In a drone whose liquid module detaches, a lengthwise 8 mm steel shaft turns a quarter turn to catch two upright bronze pegs, and this block guides both shaft and peg at the rear. It stands between two aluminium plates 24 mm apart and must keep its place on the lower one; the shaft lies midway between them, and the peg, 13.9 mm across, enters from below with its axis 7.5 mm to one side of the shaft's. The front peg already fixes the module lengthwise, so this one must be free to stray 0.5 mm that way but not sideways. In full climb the peg pulls the shaft down with about 170 N; grit and spray get in when the module is off, and 150 blocks are made a year.

Two guides at 0.5 mm tolerance would fight each other if both were round. The peg's opening is therefore a slot, 14 mm wide and 15.5 mm long: 0.1 mm of play sideways, 0.8 mm each way lengthwise.

The slot cuts into the shaft's 8.1 mm bore. That overlap is intended, since it lets the shaft reach under the peg's head.

I mill the block from 6061, 40 x 29 x 24 mm, and hard-anodise it, because soft aluminium would wear against steel and bronze. The long bore carries the 170 N easily. A 0.5 mm chamfer at the slot's lower mouth leads the peg in.

Two M3 threads in the top and two in the bottom let the block tie both plates together. Screws in clearance holes don't locate, so two holes below take 3 mm press-fit dowels for the lower plate.

The model, in FreeCAD:

```python
"""Rear lock block."""

import FreeCAD as App
import Part
from FreeCAD import Vector

Y = Vector(0, 1, 0)
Z = Vector(0, 0, 1)
SIDES = (1, -1)
PITCH = {2: 0.4, 2.5: 0.45, 3: 0.5, 4: 0.7, 5: 0.8, 6: 1}
LEAD = 0.5  # lead-in chamfer of bores and spigots
PRESS = 0.02  # interference of a dowel
DOWEL_D = 3
DOWEL_DEPTH = 4
TAP_DEPTH = 7.5  # every machine screw goes in with thread locker
HUB_GAP = 24
LOCK_BORE = 8.1
PEG_X = 7.5
PEG_D = 14
PEG_SLOT = 1.5
LOCK_BLOCK_X, LOCK_BLOCK_Y, LOCK_SCREWS, LOCK_DOWELS = (-20, 20), (-12, 17), [(-17, 5), (17, 5)], [(-13, 11), (13, 11)]


def hole(shape, d, depth, starts, along=Z, lead=0):
    for p in starts:
        shape = shape.cut(Part.makeCylinder(d / 2, depth, Vector(*p), along))
        if lead:
            shape = shape.cut(Part.makeCone(d / 2 + lead, d / 2, lead, Vector(*p), along))
    return shape


def tapped(shape, m, depth, starts, along=Z):
    """A blind thread, drilled two pitches deeper."""
    shape = hole(shape, m, depth, starts, along)
    return hole(shape, m - PITCH[m], depth + 2 * PITCH[m], starts, along)


def dowel_holes(shape, points, z):
    return hole(shape, DOWEL_D - PRESS, DOWEL_DEPTH + 1.5, [(x, y, z) for x, y in points])


def lock_block_body():
    length = LOCK_BLOCK_Y[1] - LOCK_BLOCK_Y[0]
    body = lock_block_plan().extrude(Z * HUB_GAP)
    # the four upright edges have their centres at mid-height
    body = body.makeFillet(1, [e for e in body.Edges if abs(e.CenterOfMass.z) < 0.01])
    body = hole(body, LOCK_BORE, length, [(0, LOCK_BLOCK_Y[0], 0)], Y, LEAD)
    body = dowel_holes(body, LOCK_DOWELS, -HUB_GAP / 2)
    for s in SIDES:
        body = tapped(body, 3, TAP_DEPTH, [(x, y, s * HUB_GAP / 2) for x, y in LOCK_SCREWS], Z * -s)
    return body


def peg_slot():
    r, h, z = PEG_D / 2, PEG_SLOT / 2, -HUB_GAP / 2
    a = Vector(PEG_X + r, -h, z)
    b = Vector(PEG_X + r, h, z)
    c = Vector(PEG_X - r, h, z)
    d = Vector(PEG_X - r, -h, z)
    return Part.Face(Part.Wire([
        Part.LineSegment(a, b).toShape(),
        Part.Arc(b, Vector(PEG_X, h + r, z), c).toShape(),
        Part.LineSegment(c, d).toShape(),
        Part.Arc(d, Vector(PEG_X, -h - r, z), a).toShape(),
    ]))


def lock_block_plan():
    (x0, x1), (y0, y1) = LOCK_BLOCK_X, LOCK_BLOCK_Y
    z = -HUB_GAP / 2
    points = [Vector(x0, y0, z), Vector(x1, y0, z), Vector(x1, y1, z), Vector(x0, y1, z)]
    return Part.Face(Part.makePolygon(points + points[:1]))


part = lock_block_body()
part = part.cut(peg_slot().extrude(Z * HUB_GAP)).removeSplitter()

# lead-in around the slot on the underside
slot_centre = Vector(PEG_X, 0, -HUB_GAP / 2)
slot_edges = [
    e for e in part.Edges
    if abs(e.CenterOfMass.z + HUB_GAP / 2) < 0.001
    and e.CenterOfMass.distanceToPoint(slot_centre) < PEG_D / 2 + PEG_SLOT
]
part = part.makeChamfer(LEAD, slot_edges)

result = part
Part.show(result)
```
